**Background:** a sprung rocker carries a robot's drive wheel and swings 3° either way on two stub pins, one at each leg. Each pin is fixed in its leg and turns in a bush on the frame.

**Requirements** (datum: the leg's inner face, measured outward along the pin)
- Leg: 20 mm thick, with a reamed 20 mm hole. The pin may neither turn nor creep in it.
- Bush: sintered bronze, bore 20 mm. Its thrust flange starts at 24 mm and its sleeve ends at 44 mm.
- The block around the bush ends at 47 mm, and nothing may stand out beyond it.
- Radial load 2 kN in the worst shock, at the bush's middle; side thrust 1.4 kN against the flange.
- Small swings, thousands a day, without regreasing.
- 400 a year.

Turned from C45 bar, the pin has three zones, each set by what it touches.

The seat is 20.06 mm in diameter and 20 mm long, so it presses into the leg with 0.06 mm of interference and needs no screw or weld. A 28 mm collar then stops the pressing at the right depth. It ends at 23.7 mm, 0.3 mm short of the bush, and takes the side thrust on the bronze flange. The journal is 19.92 mm, free to swing in the bush, and ends flush with the block at 47 mm. Chamfers of 1 mm lead both ends in.

Strength isn't critical. At the leg's face, 2 kN × 14 mm on a 20 mm section gives 36 MPa, and the bush sees about 5 MPa. All diameters lie on one axis, so a lathe makes the whole part. It is blackened, which leaves the fits unchanged.

The model, in build123d:

```python
"""Pivot pin."""

from functools import cache
from build123d import *

JOURNAL_D = 20
PIN_COLLAR_D = 28
PIN_PRESS = 0.06
LEG_X = 124
LEG_T = 20
BLOCK_X = 151
BLOCK = (66, 50, 20)
BUSH = (26, 20, 32, 3)
JOURNAL_PLAY = 0.08


def outline(*corners):
    """A face through corners (x, y) or (x, y, radius)."""
    with BuildSketch() as sketch:
        with BuildLine():
            Polyline(*[c[:2] for c in corners], close=True)
        make_face()
        for x, y, r in (c for c in corners if len(c) == 3):
            fillet(sketch.vertices().sort_by_distance((x, y, 0))[0], r)
    return sketch.sketch


def turned(*half):
    """Half a section through (radius, z), to revolve about z."""
    return Plane.XZ * outline(*half)


def pivot_section():
    seat, journal, thrust, end = (JOURNAL_D + PIN_PRESS) / 2, (JOURNAL_D - JOURNAL_PLAY) / 2, BLOCK_X - BUSH[3] - 0.3 - LEG_X, BLOCK_X + BLOCK[2] - LEG_X
    return [(0, 0), (seat - 1, 0), (seat, 1), (seat, LEG_T), (PIN_COLLAR_D / 2, LEG_T), (PIN_COLLAR_D / 2, thrust), (journal, thrust), (journal, end - 1), (journal - 1, end), (0, end)]


@cache
def make_pivot_pin():
    with BuildPart() as pin:
        revolve(turned(*pivot_section()), Axis.Z)
    return pin.part


result = make_pivot_pin()
```
